Outer skin of the door on a drone's polypropylene cargo box. Datum: the middle of the box's mouth, in its outer plane.

- The mouth is 348.4 mm wide and 356.4 mm high inside.
- A stop frame stands 16 mm behind the datum plane.
- One upright edge is hinged on a flexible polypropylene strip, 316 mm long, which lies flat on the skin's inner face over 12.5 mm and ends 13 mm in from the skin's edge.
- Two quarter-turn latches with 16 mm bodies sit 145 mm from the middle towards the free edge, 134 mm above and below it.
- A second skin will be joined inside to stiffen it.
- It swings 100 degrees, and parcels lean on it with about 20 N.
- It should be as light as possible, and stand rain and washing.
- One for each of 100 boxes a year.

Light weight and a joint to the polypropylene strip both point to PP sheet, here 0.8 mm thick. It is laser cut with its latch holes and folded hot, which at 100 a year costs no tool.

The panel is 346.4 x 354.4 mm, so 1 mm stays free all round in the mouth. Three edges are folded back 16 mm. The flanges meet the stop frame just as the outer face comes flush with the box, and they give the second skin something to join to. They also stiffen the edges that parcels push on.

The fourth edge stays flat, because a flange there would stand where the hinge strip has to lie. The folds have a 2 mm inner radius. The latch holes are 16.2 mm, an easy fit for the 16 mm bodies. Near the top and bottom of the free edge, the latches hold the two corners that would otherwise bow out.

The model, in CadQuery:

```python
"""Box door, laid on its outer face. The origin is the datum; +X points to the free edge, +Y up the door and +Z into the box."""

import cadquery as cq

BOX_W = 350
BOX_H = 358
BOX_T = 0.8
BOX_BEND = 2
BOX_FLANGE = 16
DOOR_GAP = 1
TURN_LATCHES = [(-145, z) for z in (45, BOX_H - 45)]

DOOR_SIZE = (BOX_W - 2 * BOX_T - 2 * DOOR_GAP, BOX_H - 2 * BOX_T - 2 * DOOR_GAP)
DOOR_FLANGES = dict.fromkeys((0, 90, 270), BOX_FLANGE)
DOOR_HOLES, DOOR_HOLE_D = [(-y, z - BOX_H / 2) for y, z in TURN_LATCHES], 16.2
size = DOOR_SIZE
t = BOX_T
flanges = DOOR_FLANGES
holes = DOOR_HOLES
hole_d = DOOR_HOLE_D

r = BOX_BEND + t
reach = {a: size[a % 180 > 0] / 2 - r * (a in flanges) for a in (0, 90, 180, 270)}

panel = (
    cq.Workplane("XY")
    .box(reach[180] + reach[0], reach[270] + reach[90], t, centered=False)
    .translate((-reach[180], -reach[270], 0))
)
for a, height in flanges.items():
    x = reach[a]
    right, left = reach[(a + 270) % 360], reach[(a + 90) % 360]
    flange = (
        cq.Workplane("XZ", origin=(0, -right, 0))
        .moveTo(x - 1, 0)
        .lineTo(x, 0)
        .tangentArcPoint((x + r, r), relative=False)
        .lineTo(x + r, height)
        .lineTo(x + BOX_BEND, height)
        .lineTo(x + BOX_BEND, t + BOX_BEND)
        .tangentArcPoint((x, t), relative=False)
        .lineTo(x - 1, t)
        .close()
        .extrude(-(right + left))
    )
    panel = panel.union(flange.rotate((0, 0, 0), (0, 0, 1), a))

panel = panel.cut(cq.Workplane("XY").pushPoints(holes).circle(hole_d / 2).extrude(t))

result = panel
```
